The front end of a warehouse AGV needs an operating panel. Datum: the middle of a window, 480 by 100, in a steel skin curved to R698 inside.

The panel goes in from behind. Eight M4 studs on the skin's inner face, with 5.5 mm flanges, stand at 86 and 251 mm to each side, 54 above and below the middle. Flat straps from stud to stud press the panel against the skin.

It carries five operators for 22.5 mm holes:
- a stop button with a 40 mm head standing 27 out;
- two key switches, 24 out;
- a reset button, 10 out;
- a main switch, 20 out, with a 44 mm body behind.

Passing carts must not knock the operators, but the stop button must be easy to hit. They need up to 52 mm behind their seat; 60 is free. Fitted at 20 °C, used from 5 to 40 °C. 120 a year.

At 120 a year an injection mould would not pay, so the panel is vacuum-formed from 5 mm black ABS, which thins to about 2.7, and then trimmed.

- **Recesses:** two, 136 by 86 and 21 deep, hold the operators on flat floors. The stop head stands about 7 mm out of its recess so a palm finds it. The reset button lies below the face and the main switch about level with it; the keys reach about 4 mm out. The walls have 3° draft and the rims are round, as forming needs.
- **Split:** stop, one key and reset on one side, main switch and the other key on the other. The main switch gets room for its wide body.
- **Edge:** the panel laps 9 mm behind the window above and below, and 22 at each end.
- **Heat:** ABS grows far more than steel, about 0.4 mm at the outer studs for 20 °C. Notches 12 wide round the studs leave at least 1.3 mm lengthwise, so it slides under the straps and does not buckle.

The part in CadQuery (millimetres):

```python
"""Front panel. It faces -y with z up; the middle of the window, on the skin's inner face, is at (0, -543, 216)."""

import math
import cadquery as cq

HALF_L = 545
END_R = 700
SKIN = 2
WINDOW_W = 480
WINDOW_H = 100
WINDOW_Z = 216
PANEL_T, PANEL_LAP, PANEL_END = 2.7, 9, 22  # the wall that forming leaves of a 5 mm sheet; its lap behind the skin, along the window and at its ends
PANEL_STUD = (4, 12, 5.5, 0.8)
PANEL_STUD_XS = (86, 251)
PANEL_NOTCH_D = 12
PANEL_NOTCH_SPANS = (113, 108)
RECESS_X, RECESS_W, RECESS_H, RECESS_Z, RECESS_DEEP, RECESS_DRAFT = 166, 136, 86, 218, 21, 3
BUTTON_HOLE, BUTTON_U = 22.5, 28  # IEC 60947-5-1 mounting hole
END_CY = END_R - HALF_L
PANEL_R = END_R - SKIN
RECESS_ANGLE = math.degrees(math.asin(RECESS_X / (PANEL_R - RECESS_DEEP)))


def polar(r, angle):
    return (r * math.cos(math.radians(angle)), r * math.sin(math.radians(angle)))


def on_end(radius, angle, z):
    """A place on the end's arc: z points outward and y up."""
    out = (*polar(1, angle - 90), 0)
    return cq.Plane(origin=(radius * out[0], END_CY + radius * out[1], z), xDir=(*polar(1, angle), 0), normal=out)


def recess_floor(side, wall=0):
    return on_end(PANEL_R - RECESS_DEEP - wall, side * RECESS_ANGLE, RECESS_Z)


def panel_body(wall, margin=0):
    """All that lies behind an end panel's face (wall = 0) or behind its back."""
    front = END_CY - PANEL_R - 2
    back = front + 90 + margin
    radius = PANEL_R - wall
    half_w = WINDOW_W / 2 + PANEL_END + margin
    height = WINDOW_H + 2 * PANEL_LAP + 2 * margin
    end_y = END_CY - math.sqrt(radius**2 - half_w**2)
    body = (
        cq.Workplane("XY", origin=(0, 0, WINDOW_Z - height / 2))
        .moveTo(-half_w, back)
        .lineTo(-half_w, end_y)
        .threePointArc((0, END_CY - radius), (half_w, end_y))
        .lineTo(half_w, back)
        .close()
        .extrude(height)
    )
    for side in (-1, 1):
        outline = cq.Sketch().rect(RECESS_W + 2 * wall, RECESS_H + 2 * wall).vertices().fillet(10 + wall)
        recess = (
            cq.Workplane(cq.Plane(origin=(side * RECESS_X, front, RECESS_Z), xDir=(1, 0, 0), normal=(0, 1, 0)))
            .placeSketch(outline)
            .extrude(80, taper=RECESS_DRAFT)
            .intersect(cq.Workplane(recess_floor(side, wall)).rect(400, 400).extrude(100))
            .faces(">Y")
            .edges()
            .fillet(2 + wall)
        )
        body = body.cut(recess)
    front_face = max(body.faces("%CYLINDER").vals(), key=lambda f: f.Area())
    rims = [e for rim in front_face.innerWires() for e in rim.Edges()]
    return body.newObject(rims).fillet(PANEL_T + 1.5 - wall)  # a formed sheet leaves round rims


PANEL_NOTCHES = [
    on_end(PANEL_R - PANEL_STUD[1] / 2, math.degrees(math.asin(sx * x / PANEL_R)), WINDOW_Z + way * span / 2).origin.toTuple()
    for sx in (-1, 1)
    for x, span in zip(PANEL_STUD_XS, PANEL_NOTCH_SPANS)
    for way in (-1, 1)
]  # along the panel's way in
FRONT_BUTTONS = [(-1, -40), (1, 34), (-1, 4), (-1, 42), (1, -BUTTON_U)]  # stop, key, reset, brake release and main switch

panel = panel_body(0).cut(panel_body(PANEL_T, 1))
for notch in PANEL_NOTCHES:
    panel = panel.cut(cq.Workplane("XZ", origin=notch).circle(PANEL_NOTCH_D / 2).extrude(PANEL_STUD[1]))
for side, u in FRONT_BUTTONS:
    panel = panel.cut(
        cq.Workplane(recess_floor(side)).center(u, 0).circle(BUTTON_HOLE / 2).extrude(2 * PANEL_T, both=True)
    )

result = panel
```
